A laser cutter's bed is made of 2200 mm sections, and this part is the bottom rail along one side of a section, end to end. Measured from its middle, 60 mm square posts stand on it at 0 and ±1070 mm, and 60 mm square ties meet its inner face at the same places. Below it are caster plates at ±490 mm and levelling feet at ±310 mm, whose M16 stems may rise 40 mm past its underside. Side panels are held by M3 screws in its inner face, at ±135 and ±935 mm, 10 mm below the top. One caster or foot may carry 3.5 kN. The same piece must serve both sides of every section, indoors; 120 are needed a year.

The part is a straight beam that others are welded to, so I saw it from 60 x 60 x 3 mm steel tube. It is as wide as the posts and ties, which makes every joint a plain butt.

The highest stress is at a foot's stem hole, 310 mm along a 1070 mm bay: 3500 x 0.31 x 0.76 / 1.07 = 770 N m. With the hole, the section modulus is about 9,500 mm³, so the stress is 81 MPa, about a third of S235's yield.

Two 18 mm holes in the bottom wall let the M16 stems rise into the hollow, which is 54 mm high. Four M3 holes in the inner wall take the panels; 3 mm of steel gives six turns of thread. All holes are symmetrical about the middle, so the same piece, turned round, fits the other side. Sections with fewer feet simply leave a hole unused.

The model, in build123d:

```python
"""Lower member."""

from build123d import *

Y = Vector(0, 1, 0)
Z = Vector(0, 0, 1)
CUT = Mode.SUBTRACT
SECTION = 2200
POST = 60
POST_WALL = 3
UPPER_H = 80
BED_LOW, BED_TOP = 120, 600
END_X = (SECTION - POST) / 2
LOWER_Z = BED_LOW + POST / 2
POST_H = BED_TOP - UPPER_H - BED_LOW - POST
POST_Z = BED_LOW + POST + POST_H / 2
STEM_HOLE = 18
BAY_X = END_X / 2
PANEL_SCREW_Z = 180
SIDE_PANEL_SCREWS = (-400, 400)
FOOT_X = 310


def at(point, z=Z, x=None):
    """A place whose own z (and x) axis point as given."""
    return Location(Plane(Vector(point), x_dir=x, z_dir=z))


def both(size, middle=0):
    return middle - size / 2, middle + size / 2


def rods(d, starts, way, length, mode=Mode.ADD):
    with Locations(*[at(p, way) for p in starts]):
        Cylinder(d / 2, length, align=(Align.CENTER, Align.CENTER, Align.MIN), mode=mode)


def holes(d, starts, way, depth):
    rods(d, starts, way, depth, CUT)


def outline(corners, plane=Plane.XY):
    """A sketch through corners (u, v) or (u, v, radius)."""
    with BuildSketch(plane) as sketch:
        Polygon(*[c[:2] for c in corners], align=None)
        for corner in corners:
            if len(corner) > 2:
                fillet(sketch.vertices().sort_by_distance((*corner[:2], 0))[0], corner[2])
    return sketch.sketch


def prism(corners, span, plane=Plane.XY, mode=Mode.ADD):
    extrude(outline(corners, plane.offset(span[0])), span[1] - span[0], dir=plane.z_dir, mode=mode)


def rounded(us, vs, r):
    return [(us[0], vs[0], r), (us[1], vs[0], r), (us[1], vs[1], r), (us[0], vs[1], r)]


def box_tube(w, h, wall, span, plane):
    prism(rounded(both(w), both(h), 1.5 * wall), span, plane)
    prism(rounded(both(w - 2 * wall), both(h - 2 * wall), wall / 2), span, plane, CUT)


PANEL_HOLES_X = [bay + x for bay in (-BAY_X, BAY_X) for x in SIDE_PANEL_SCREWS]

with BuildPart() as p:
    box_tube(POST, POST, POST_WALL, both(SECTION), Plane.YZ)
    holes(3, [(x, POST / 2, POST_Z - PANEL_SCREW_Z - LOWER_Z) for x in PANEL_HOLES_X], -Y, POST_WALL)
    holes(STEM_HOLE, [(x, 0, -POST / 2) for x in (-FOOT_X, FOOT_X)], Z, POST_WALL)  # for the feet's stems

result = p.part
```
